Datum: the middle of the pack's underside, y along the pack.

- Body of a removable battery pack for a boat, handled by anglers on the bank.
- Holds eight 18650 cells upright in one row, 18.4 x 65 each, from y -81.5 at a pitch of 18.9. They are joined by strips 7 wide at both ends, which break at y -53 and 22 at the top, and at y -15 at the foot. Above them go an insulator and a circuit board, up to about z 78, then a lid with a burst vent, which opens at 0.2 bar.
- Socket: at y 76, facing down, body 8.4 x 13, with screws 11.5 either side along y.
- Bay: 25 x 187 at its floor, 29 x 191 at z 76.
- Bay keys: one each side at y 76, 3 wide and reaching in to x ±9.4 at the bay's floor, tapering to 1.85 wide and x ±10.3 at z 66, then sloping back to z 70. They must allow one way in, and guide the pack before the plug engages.
- Bay ribs that steady the other end: one each side at y -70, reaching in to x ±12.06 at the floor and ±12.34 at z 20, then sloping back to z 22.
- Cells may overheat; damp air.
- 8,000 a year.

Lithium cells call for a flame-retardant plastic, and the lid must close for good, so I use PC-ABS V0, which moulds and welds well.

The case is 26 x 188 at its top and 78 high, with 1.8 mm walls. A draft of 0.8° lets it leave the mould, and makes it loose in the bay until it is nearly home. Two grooves at the socket's end take the bay's keys with 0.15 of play. Their mouths flare to 8.4 mm, so the angler needn't aim. Turned round, the pack has no grooves there and won't go in.

Inside, ribs up to z 42 stand in the hollows between the round cells. They taper, so they keep the cells apart only at their feet, up to about z 10; above that, the strips must hold the gap of 0.5. At y -53 and 22 no strip crosses it at the top, so two cans that differ by a cell's voltage could lean together there and wear through their sleeves. In each of these gaps, one cell must get a strip of self-adhesive fish paper down its side, 0.3 thick, 6 wide and 60 long. The ribs leave an 8.4 mm channel for the strips, and two are left out where a wire rises. Two bosses take the socket's screws.

CAD program (build123d, mm):

```python
"""Pack case."""

import math
from build123d import *

SMALL_PILOT = 1.7
SMALL_BOSS = 5.4
BAY_W = 29
PACK_W = 26
PACK_L = 188
PACK_H = 78
PACK_R = 4
PACK_WALL = 1.8
CELL_PITCH = 18.9
CELL_Y0 = -81.5
STRIP = 0.2
STRIP_W = 7
CELL_Z = 2 + STRIP
PACK_DRAFT = 0.8
KEY_X = 9.4
KEY_W = 3
KEY_H = 66
KEY_PLAY = 0.15
KEY_MOUTH = (8.4, 7)
CELL_RIBS = 42
PLUG_Y = 76
PLUG_SCREWS = 11.5
PACK_BOARD_Y = -14
PACK_TAPS = {"B-": -57, "B1": -39.15, "B2": 2, "B3": 36.45, "B+": 52}
LOW_TAPS = ("B1", "B3")  # their wires rise in the hollows between two cells
CUT = Mode.SUBTRACT


def discs(spots, d, z=0):
    with BuildSketch(Plane.XY.offset(z)) as sketch:
        with Locations(*[tuple(s)[:2] for s in spots]):
            Circle(d / 2)
    return sketch.sketch


def panels(spots, w, l, r=0, z=0):
    with BuildSketch(Plane.XY.offset(z)) as sketch:
        with Locations(*[tuple(s)[:2] for s in spots]):
            RectangleRounded(w, l, r) if r else Rectangle(w, l)
    return sketch.sketch


def panel(x0, x1, y0, y1, r=0, z=0):
    return panels([((x0 + x1) / 2, (y0 + y1) / 2)], abs(x1 - x0), abs(y1 - y0), r, z)


def drafted(sketch, wide, narrow, draft=1):
    """The sketch at the height wide, drawn with draft to the height narrow."""
    with BuildPart() as feature:
        extrude(sketch, abs(narrow - wide), taper=draft)
    return Pos(0, 0, wide) * (feature.part if narrow > wide else feature.part.mirror(Plane.XY))


def bores(spots, d, z0, z1):
    with BuildPart() as feature:
        extrude(discs(spots, d, z0), z1 - z0)
    return feature.part


def at(origin, spots):
    return [(origin[0] + x, origin[1] + y) for x, y in spots]


def both_sides(spots):
    return [(s * x, *rest) for s in (1, -1) for x, *rest in spots]


ORIGIN = [(0, 0)]
PLUG_HOLES = [(0, -PLUG_SCREWS), (0, PLUG_SCREWS)]
CELLS = [CELL_Y0 + k * CELL_PITCH for k in range(8)]


def guides(x, y, grow, z0, z1, ramp=0):
    """A rib on each side of a pack, from x outward, that follows the case's draft and narrows upward."""
    def section(z, back=0):
        half = KEY_W / 2 + grow - z * math.tan(math.radians(0.5))
        return panel(x - grow + z * math.tan(math.radians(PACK_DRAFT)) + back, BAY_W / 2 + 1, y - half, y + half, z=z)

    with BuildPart() as ribs:
        loft([section(z0), section(z1), *([section(z1 + ramp, ramp)] if ramp else [])], ruled=True)
        mirror(about=Plane.YZ)
    return ribs.part


def key_grooves(wall):
    """The grooves that take the bay's keys, with flared mouths."""
    (w, high), x = KEY_MOUTH, KEY_X - KEY_PLAY - wall
    rows = ((-1, w / 2 + 0.4), (high + wall / 2, KEY_W / 2))
    with BuildPart() as grooves:
        loft([panel(x + z * math.tan(math.radians(PACK_DRAFT)), BAY_W / 2, PLUG_Y - half - wall, PLUG_Y + half + wall, z=z) for z, half in rows])
        mirror(about=Plane.YZ)
        add(guides(KEY_X, PLUG_Y, KEY_PLAY + wall, -1, KEY_H + 4 + wall))
    return grooves.part


inner = PACK_W - 2 * PACK_WALL
with BuildPart() as case:
    add(drafted(panels(ORIGIN, PACK_W, PACK_L, PACK_R), PACK_H, 0, PACK_DRAFT))
    add(key_grooves(0), mode=CUT)
    with BuildPart(mode=CUT):
        add(drafted(panels(ORIGIN, inner, PACK_L - 2 * PACK_WALL, PACK_R - PACK_WALL), PACK_H, CELL_Z - STRIP, PACK_DRAFT))
        add(key_grooves(PACK_WALL), mode=CUT)
        ribs = both_sides([(STRIP_W / 2 + 4.7, y + CELL_PITCH / 2) for y in CELLS])  # between the cells, but for where a wire rises
        ribs = [(x, y) for x, y in ribs if x > 0 or all(abs(PACK_BOARD_Y + PACK_TAPS[name] - y) > 1 for name in LOW_TAPS)]
        add(drafted(panels(ribs, 8, 2.3), 0, CELL_RIBS, 0.5), mode=CUT)
        add(drafted(discs(at((0, PLUG_Y), PLUG_HOLES), SMALL_BOSS - 0.4), 0, 7), mode=CUT)
    extrude(panels([(0, PLUG_Y)], 8.8, 13.4), CELL_Z, mode=CUT)
    add(bores(at((0, PLUG_Y), PLUG_HOLES), SMALL_PILOT, 1.6, 7), mode=CUT)

result = case.part
```
